Part of the heat of a sink at mains potential is to go into the earthed steel lid above it. Between them lies a soft insulating pad, 26 x 40 mm and 3 thick, 3 W/mK, which works best squeezed by 0.4 mm. The lid's underside is 4.6 mm above the sink, so something has to fill the rest and spread the heat. That is this part.

The sink's top is flat and 21 mm wide. It has two M3 threads on its centreline, 14 mm apart, and the pad is centred between them. The screws are countersunk, with 5.5 mm heads.

Nothing may cut or dent the pad, since it is also the insulation. It must overhang this part by at least 1.5 mm all round. One per unit, 300,000 a year.

The squeezed pad takes 2.6 of the 4.6 mm, so the plate is 2 mm thick. Filling the whole gap with pad would be worse: over 22 x 36 mm, 2.6 mm of pad has 0.0026 / (3 x 0.000792) = 1.1 K/W, and 4.6 mm would have 1.9. The drop across 2 mm of copper is negligible beside that.

The outline is 22 x 36 mm, which leaves the pad 2 mm of overhang on every side. It covers the sink's width with 0.5 mm over at each edge.

The plate is pierced and blanked from copper strip. Its two 3.4 mm holes are then countersunk at 90° in a jig, so that the screw heads don't press into the pad. The corners are rounded by 2 mm, and tumbling takes off the burrs that could cut it.

CAD program (CadQuery, mm):

```python
"""Heat plate."""

import cadquery as cq

HEAD_D = 5.5
PLATE_W = 22
PLATE_L = 36
PLATE_T = 2
PLATE_Y = 90
PLATE_SCREWS = 14
PLATE_HOLES = [PLATE_Y - PLATE_SCREWS / 2, PLATE_Y + PLATE_SCREWS / 2]

result = (
    cq.Workplane("XY")
    .box(PLATE_W, PLATE_L, PLATE_T, centered=(True, True, False))
    .edges("|Z")
    .fillet(2)
    .faces(">Z")
    .workplane(origin=(0, 0, PLATE_T))
    .pushPoints([(0, y - PLATE_Y) for y in PLATE_HOLES])
    .cskHole(2 * 1.7, HEAD_D, 90)
)
```
